Each wheel of a heavy skid-steered vehicle slides onto a keyed axle and must be held against a pull of 3.0 kN along the axle when the vehicle turns on the spot. Measured from the hub's outer face, the 25 mm hub bore has an 8 mm wide keyway that reaches 15.8 mm from the centre, the axle ends 4.5 mm inside, and an M10 thread in it takes a button-head screw with a 17.5 mm head. The hub face is 42 mm across, every millimetre outside it adds to the vehicle's width, and 360 are needed a year for use on indoor factory floors.

The part passes the screw's clamping force to the hub and must not touch the axle's end, or the wheel would stay loose. It is turned from C45 and zinc-plated, with spigot and bearing face in the first chucking.

The flange is 32 mm across and covers the keyway but for about 0.2 mm at its corners, which lie 16.2 mm from the centre. The key can't slip out there, and its closed seat in the axle holds it anyway. The flange's ring outside bore and keyway has about 290 mm², and the 3.0 kN pull adds only 10 MPa there. It is 3 mm thick to keep the vehicle narrow, with a chamfered edge.

A 24.8 mm spigot centres it in the bore. At 4 mm long it stops 0.5 mm short of the axle, so all the clamping goes into the hub. The 10.5 mm hole passes the M10 screw closely.

The part in CadQuery (millimetres):

```python
"""Wheel washer."""

import cadquery as cq

AXLE_D = 25
WASHER_T = 3
WASHER_SPIGOT = 4


def spun(*profile):
    """A solid of revolution about z, from (diameter, z) corners."""
    return (
        cq.Workplane("XZ")
        .polyline([(d / 2, z) for d, z in profile])
        .close()
        .revolve(360, (0, 0, 0), (0, 1, 0))
    )


spigot = AXLE_D - 0.2
washer = spun(
    (10.5, -WASHER_SPIGOT),
    (spigot - 1, -WASHER_SPIGOT),
    (spigot, 0.5 - WASHER_SPIGOT),
    (spigot, 0),
    (32, 0),
    (32, WASHER_T - 1),
    (30, WASHER_T),
    (10.5, WASHER_T),
)

result = washer
```
